This part holds the end stop of a robot's turning base. Heights are from its seat on the base, lengths from the seat's middle.

A 30 mm guide bar lies lengthwise, 60 up, and is held at both ends. On it a slider, 50 long and 50 wide, moves 50 either way; its underside is 34.5 up. Between the slider's end of travel and each end of the holder goes a stack of buffer, washer and crush tube, 84 long.

The seat has M16 threads at ±85 and ±135, and 16 mm dowels at ±40 that stand 12 proud. A dog on the turning part sweeps round at 87 up and pushes the slider, which stands higher. A reducer's flange comes within 42 of the seat's centre line on one side.

In a crash one stack presses on its end with about 130 kN, centred on the bar. The holder should outlive the tubes. Quantity: 120 a year.

Slider, travel and two stacks need 50 + 2 x (50 + 84) = 318 mm between two walls. That makes a U, which I flame cut in one piece from 50 mm C45 plate; a welded U would have its seams at the most loaded corners. Sole and floor are then milled.

The walls are 85 high, 2 under the dog's path, and 32 thick. The crash load acts 26 above the floor, so a wall's root sees 130,000 x 26 / (50 x 32² / 6) = 400 MPa. That is over this steel's yield at the surface if the bar lends no help, though the whole section would yield only at a higher load. The holder should be checked after a crash. Sharp inside corners at the walls' roots would lie just where the steel yields, and a crack could start there. So they have a radius of 3, which the floor's cutter leaves; the crush tubes, whose underside is 41 up, clear it.

The floor is 34 thick, 0.5 under the slider. The M16 heads are sunk 17 into it, since slider and stacks move over them. Two 16.05 holes take the dowels, which carry the shear. The bar's holes are 30.25, drilled in line.

The model, in build123d:

```python
"""Stop holder. Its sole is at z = 0, and the guide bar lies along X."""

from build123d import *

CLEAR = {3: 3.4, 4: 4.5, 5: 5.5, 6: 6.6, 8: 9, 10: 11, 12: 13.5, 16: 17.5, 20: 22}
SINK = {5: 10, 6: 11, 8: 15, 10: 18, 12: 20, 16: 26, 20: 33}  # counterbores


class WAIST_STOP:
    """The sizes of the turning base's stop."""

    r, angle, sole = 262, 14, 144
    floor, axis, high, wide, wall = 34, 60, 85, 50, 32
    rod, travel, slider = 30, 50, (50, 103)
    ring, ring_bore, washer, sleeve = 10, 29.6, (31, 4), (38, 3.6, 70)
    grip, tie, root = 17, 27, 3


class DOWEL_16:
    """The sizes of a 16 dowel and its holes."""

    length, seat, hole = 30, 18, (16.05, 13)  # "seat" is how deep it is pressed into the base; of "hole" only the width is used here, since the holder is bored through


WAIST_STOP.gap = WAIST_STOP.slider[0] + 2 * (WAIST_STOP.travel + WAIST_STOP.ring + WAIST_STOP.washer[1] + WAIST_STOP.sleeve[2])
HOLDER_SCREWS = [(x, 0) for x in (-135, -85, 85, 135)]
HOLDER_DOWELS = [(-40, 0), (40, 0)]
SIDE = Plane.XZ  # the U's outline is drawn in this plane


def spun(profile):
    """A solid of revolution about Z through the corners (r, z)."""
    return Solid.revolve(Face(Wire.make_polygon([(r, 0, z) for r, z in profile])), 360, Axis.Z)


def top(z, points=((0, 0),), on=Plane.XY):
    """Places on a face that looks along Z."""
    return [on.location * Pos(x, y, z) for x, y in points]


def under(z, points=((0, 0),), on=Plane.XY):
    """Places on a face that looks against Z."""
    return [place * Rot(180, 0, 0) for place in top(z, points, on)]


def bore(*steps, lead=0, free=0):
    """A stepped hole, each step (diameter, depth from the face), with a lead-in; "free" clears its width above the face."""
    mouth = steps[0][0] / 2 + lead
    profile, last = [(0, free), (mouth, free), (mouth, 0)], lead
    for d, depth in steps:
        profile += [(d / 2, -last), (d / 2, -depth)]
        last = depth
    return BasePartObject(spun(list(dict.fromkeys(profile + [(0, -last)]))).clean(), mode=Mode.SUBTRACT)


def sunk(d, grip, sink):
    """A screw's clearance hole under its head's seat, and the counterbore above."""
    return bore((SINK[d], 0), (CLEAR[d], grip), free=sink)


def both_sides(half):
    return Face(Wire.make_polygon(half + [(-x, y) for x, y in reversed(half)]))


HOLDER_END = WAIST_STOP.gap / 2 + WAIST_STOP.wall
HOLDER_AXIS, GUIDE_HOLE = [(0, WAIST_STOP.axis)], WAIST_STOP.rod + 0.25  # the next stock drill, for a bar that keeps its bright skin
HOLDER_ENDS = top(HOLDER_END, HOLDER_AXIS, Plane.YZ) + under(-HOLDER_END, HOLDER_AXIS, Plane.YZ)


def holder_face(stock=0):
    stop = WAIST_STOP
    return both_sides([(HOLDER_END, -stock), (HOLDER_END, stop.high), (stop.gap / 2, stop.high), (stop.gap / 2, stop.floor + stock)])


stop = WAIST_STOP
with BuildPart() as holder:
    extrude(SIDE.location * holder_face(), stop.wide / 2, both=True)
    fillet(edges().filter_by(Axis.Y).group_by(Axis.Z)[1], stop.root)  # the walls' roots, where a sharp corner could start a crack
    with Locations(top(stop.grip, HOLDER_SCREWS)):
        sunk(16, stop.grip, stop.floor - stop.grip)
    with Locations(top(stop.floor, HOLDER_DOWELS)):
        bore((DOWEL_16.hole[0], stop.floor))
    with Locations(HOLDER_ENDS):
        bore((GUIDE_HOLE, stop.wall))

result = holder.part
```
